A hollow column moves along behind a clean chamber. Air must not pass up or down inside it, but seven leads must. Design the closure.

The cavity is rectangular: 172 wide and 53 from its front wall to its rear wall. Set the origin at the middle of the front wall's inner face, with y toward the rear. The rear wall is fitted last, after the closure is in. The leads run vertically in a bundle centred at x = 48, y = 42. Four are 5 thick, one is 4 and two are 3. All have plugs already fitted, so they can't be threaded through a closed hole.

The chamber is about 10 Pa above the room. The column starts and stops all day, and stray UV light may reach the closure. Vertically there is room for 15. One per machine, 300 a year.

The closure has to seal against four walls and round soft leads while hardly loaded: 10 Pa on 172 by 53 is 0.09 N. Silicone sheet does this and withstands UV. I laser-cut it from 8 mm sheet, thick enough to stand as a stiff pad across the cavity and to give the adhesive a broad edge.

The pad is as wide as the cavity, 172, but 54 deep, which is 1 more. It goes in from the rear and is bonded to the front wall, which keeps it in place as the column moves. At a depth of 53 nothing would press it against the rear wall, and whatever it was cut short would become a gap. At 54 the rear wall squeezes it by 1. Nothing presses it against the two ends, so the adhesive runs along both of them too and fills any gap there.

A 15 mm hole sits at the bundle's centre. Seven leads of 5 would just fit a circle of 15, and three of these are thinner, so the bundle goes in without being crushed. A slit 2 wide runs from the hole to the rear edge. The soft edges spread, and the leads are pushed in sideways with their plugs on. The rear wall then closes the slit's open end.

The leads alone don't seal the hole. They fill 105 mm² of its 177, and with 9 in the slit about 81 mm² is left open to the air. So once the leads are in, neutral-cure silicone sealant is worked between them and into the slit, through the full 8 mm, before the rear wall goes on. To change a lead later, the sealant has to be cut out and renewed.

CAD program (FreeCAD, mm):

```python
"""Column gasket, drawn in the column's coordinates: x is measured from the column's middle, the front wall's inner face is at y = 274, and the pad lies from z = 251 to 259."""

import FreeCAD as App
import Part
from FreeCAD import Vector

COLUMN_HALF = 101
SIDE_T = 15
COLUMN_Y = (232, 327)
BACK_T = 10
WEB_Y = 264
COVER_BAND_Z = 259
GASKET_T = 8
GASKET_SQUEEZE = 1  # the pad is this much deeper than the cavity, and the rear wall squeezes it
SADDLE = (24, 18)
HOLDER_WALL = 2
SADDLE_H = HOLDER_WALL + SADDLE[1] / 2
COLUMN_LANE_X = 48


def block(xs, ys, zs):
    return Part.makeBox(xs[1] - xs[0], ys[1] - ys[0], zs[1] - zs[0], Vector(xs[0], ys[0], zs[0]))


lane, rear, zs = COLUMN_Y[1] - SADDLE_H, COLUMN_Y[1] + GASKET_SQUEEZE, (COVER_BAND_Z - GASKET_T, COVER_BAND_Z)
half = COLUMN_HALF - SIDE_T

pad = block((-half, half), (WEB_Y + BACK_T, rear), zs)
hole = Part.makeCylinder(15 / 2, GASKET_T, Vector(COLUMN_LANE_X, lane, zs[0]))
slit = block((COLUMN_LANE_X - 1, COLUMN_LANE_X + 1), (lane, rear), zs)  # the leads are pushed in through this slit; then hole and slit are filled with sealant

result = pad.cut(hole).cut(slit).removeSplitter()
Part.show(result)
```
